This is the middle housing of a fanless 771 W servo motor, 124 mm long between two end brackets; 6,000 are needed a year. Measured from its front end, it holds a steel stator stack of 92.18 mm diameter from 39 to 99 mm, against 7.35 N m and at 0 to 95 °C. The brackets enter with spigots of 92.47 × 4 mm in front and 90.47 × 3 mm behind, each with an O-ring groove from 93.5 to 97.5 mm diameter. Four M4 bolts pass 30.5 mm beside the axis and 50.5 mm above and below it; a 3 mm pin at each end, 30 mm to the right seen from behind and 41.5 mm up, sets the angle. On top, 56 mm up and centred at 102.5 mm, a sealed terminal housing with a 30 mm spigot and four M3 screws 29.4 mm apart covers the leads and an M4 earth screw. The part must shed 90 W and stay within a 120 mm square.

The section is constant apart from bores and holes, so I extrude it in 6063-T6, saw it 1 mm over length and turn both end faces, since the brackets and their O-rings bear on them. Fins and the 5 mm bolt ways then need no machining. Each side has eight fins, 2.8 mm thick at 7.6 mm pitch, and the underside five.

The 89.5 mm raw bore is turned to 92.5 mm for the front spigot, 92 mm for the stack and 90.5 mm behind. The last step leaves a 0.75 mm shoulder that stops the stack at 99 mm. All three are cut in one chucking, which keeps the brackets in line.

The stack is 0.18 mm larger than its seat, so the frame goes on hot and grips by itself. A 102 mm tube leaves a 5 mm wall round it and a flat end face wide enough for the O-ring. The flat strip on top takes a recess, a seal ledge, four M3 threads, an M4 earth thread and an 8 mm hole for the leads.

The frame alone does not shed the 90 W. At 95 °C in still air of 40 °C, its 0.085 m² of surface convects at about 6 W/m²K and its envelope of 0.048 m², which I have painted black, radiates at about 8 W/m²K: (0.51 + 0.38) × 55 = 49 W. The other 41 W leave through the front bracket, so I make it a condition of the 771 W rating, to be stated in the mounting instructions, that the motor is bolted to a painted aluminium plate of at least 300 × 300 × 12 mm, bare under the flange, or to a machine frame that carries off as much. The plate's 0.16 m² of free surface gives off 41 W at about 11 W/m²K when it is 23 °C warmer than the air. The way there, through the frame's wall, the bracket and two bare metal joints, takes about 0.6 °C per watt, or 25 °C. Together that is 48 of the 55 °C available.

The paint is a stoving enamel that stands the 160 °C at which the frame goes on to the stack. The bore, both end faces and the terminal housing's seat are masked, since paint there would spoil the fits, the way for the heat and the earth contact.

The model, in CadQuery:

```python
"""Frame. z runs rearward from its front end and y up, so that x points right seen from behind.

Names that end in _AT, and STACK_END, count from the motor's mounting face, 12 mm in front of that end.

Both end faces are turned. The outside is painted black; the bore, the end faces and the terminal housing's seat stay bare.
"""

import math
import cadquery as cq

LEAD_IN = 0.5
CORD_GROOVE_DEPTH = 1.15
M3 = 3
M4 = 4
PITCH = {M3: 0.5, M4: 0.7}
PIN_D = 3
PIN_HOLE = 7.2
DRILL_POINT = 140
FLANGE_T = 10
SEAT_H = 2
FRONT_SPIGOT_D = 92.5
FRAME_AT, FRAME_L = FLANGE_T + SEAT_H, 124
FRAME_D = 102
FRAME_TOP, STRIP_W = 56, 38
RIB_X = (26, 35)  # the crown of a bolt rib
RIB_FOOT, RIB_BLEND = (38, 31), 6
FIN_X, FIN_T, FIN_PITCH, SIDE_FINS = 54, 2.8, 7.6, 8
BOTTOM_FINS = 5
BOLT_X = 30.5
BOLT_Y = 50.5
BOLT_WAY_D = 5
BOLTS = [(i * BOLT_X, j * BOLT_Y) for i, j in ((1, 1), (-1, 1), (-1, -1), (1, -1))]
FRAME_PIN = (30, 41.5)
SPIGOT_ROOM = 7
STATOR_D = 92
SHEET_T, SHEETS = 0.5, 120
STACK_AT, STACK_L = 51, SHEETS * SHEET_T
STACK_END = STACK_AT + STACK_L
RELIEF_W = 2
RELIEF_DEPTH = 0.25
REAR_SPIGOT_D = 90.5
PAD_AT = 114.5
PAD_SEAT_D = 30.4
PAD_SEAT_DEPTH = 2
PAD_THREAD = 9.5
PAD_GROOVE_D = 34.4
LEAD_HOLE_D = 8
LEAD_HOLE_AT = 118
EARTH_X = 5
EARTH_AT = 108.3
SHELL_HOLES = 29.4


def square_of(half):
    return [(half, half), (-half, half), (-half, -half), (half, -half)]


def lean(height, angle):
    return height * math.tan(math.radians(angle))


SHELL_SCREWS = square_of(SHELL_HOLES / 2)


def turned(points):
    """A round body from its half section, through (radius, z)."""
    return cq.Workplane("XZ").polyline(points).close().revolve(360, (0, 0), (0, 1))


def rib_corners():
    """The upper right bolt rib, from the inner side over the crown to the outer foot."""
    return [(RIB_X[0], RIB_FOOT[1]), (RIB_X[0], FRAME_TOP), (RIB_X[1], FRAME_TOP), RIB_FOOT]


def blind_hole(d, depth, core=None, extra=0):
    """A hole that runs down from z = 0. A tapped one is drilled at its core size, extra deeper than its thread."""
    r = (core or d) / 2
    floor = [(d / 2, -depth), (r, -depth), (r, -depth - extra)] if core else [(r, -depth)]
    return turned([(0, 0), (d / 2, 0), *floor, (0, -depth - extra - lean(r, 90 - DRILL_POINT / 2))]).val()


def tapped_hole(d, depth):
    return blind_hole(d, depth, d - PITCH[d], 2 * PITCH[d])


def at_rib_foot(edge):
    c = edge.Center()
    return abs(c.x) > RIB_X[1] + 1 and abs(c.y) > RIB_FOOT[1]


def is_corner(edge):
    return abs(edge.Center().y) > FIN_T / 2 and not at_rib_foot(edge)


def frame_body():
    body = cq.Workplane("XY").circle(FRAME_D / 2).extrude(FRAME_L)
    body = body.union(cq.Workplane("XY").center(0, FRAME_TOP / 2).rect(STRIP_W, FRAME_TOP).extrude(FRAME_L))
    for i in (1, -1):
        for j in (1, -1):
            rib = [(i * x, j * y) for x, y in rib_corners()]
            body = body.union(cq.Workplane("XY").polyline(rib).close().extrude(FRAME_L))
    body = body.union(
        cq.Workplane("XY").rarray(1, FIN_PITCH, 1, SIDE_FINS).rect(2 * FIN_X, FIN_T).extrude(FRAME_L)
    )
    body = body.union(
        cq.Workplane("XY")
        .center(0, -FRAME_TOP / 2)
        .rarray(FIN_PITCH, 1, BOTTOM_FINS, 1)
        .rect(FIN_T, FRAME_TOP)
        .extrude(FRAME_L)
    )
    body = body.edges("|Z").filter(at_rib_foot).fillet(RIB_BLEND)
    body = body.edges("|Z").filter(is_corner).fillet(0.8)
    return body.cut(cq.Workplane("XY").pushPoints(BOLTS).circle(BOLT_WAY_D / 2).extrude(FRAME_L))


def frame_bore():
    """(radius, z): the front spigot's seat, the stator's seat up to its shoulder, and the rear spigot's seat."""
    front, stator, rear, shoulder = FRONT_SPIGOT_D / 2, STATOR_D / 2, REAR_SPIGOT_D / 2, STACK_END - FRAME_AT
    return [(front + LEAD_IN, 0), (front, LEAD_IN), (front, STACK_AT - FRAME_AT - SPIGOT_ROOM), (stator, STACK_AT - FRAME_AT - SPIGOT_ROOM + 2),
            (stator, shoulder - RELIEF_W), (stator + RELIEF_DEPTH, shoulder - RELIEF_W), (stator + RELIEF_DEPTH, shoulder),
            (rear, shoulder), (rear, FRAME_L - LEAD_IN), (rear + LEAD_IN, FRAME_L)]


top = cq.Plane(origin=(0, FRAME_TOP, PAD_AT - FRAME_AT), xDir=(-1, 0, 0), normal=(0, 1, 0))
pin_hole = blind_hole(PIN_D, PIN_HOLE)
screw_hole = tapped_hole(M3, PAD_THREAD)

frame = (
    frame_body()
    .cut(turned([(0, 0), *frame_bore(), (0, FRAME_L)]))
    .cut(cq.Workplane(obj=pin_hole.moved(cq.Location((*FRAME_PIN, 0), (1, 0, 0), 180))))
    .cut(cq.Workplane(obj=pin_hole.moved(cq.Location((*FRAME_PIN, FRAME_L)))))
    .cut(cq.Workplane(top).circle(PAD_SEAT_D / 2).extrude(-PAD_SEAT_DEPTH))
    .cut(cq.Workplane(top).circle(PAD_GROOVE_D / 2).extrude(-CORD_GROOVE_DEPTH))
    .cut(cq.Workplane(top).pushPoints([(0, LEAD_HOLE_AT - PAD_AT)]).circle(LEAD_HOLE_D / 2).extrude(-FRAME_TOP))
    .cut(cq.Workplane(top).pushPoints(SHELL_SCREWS).eachpoint(lambda loc: screw_hole.moved(loc), True))
    .cut(cq.Workplane(top).pushPoints([(EARTH_X, EARTH_AT - PAD_AT)]).circle(M4 / 2).extrude(-FRAME_TOP))
)

result = frame
```
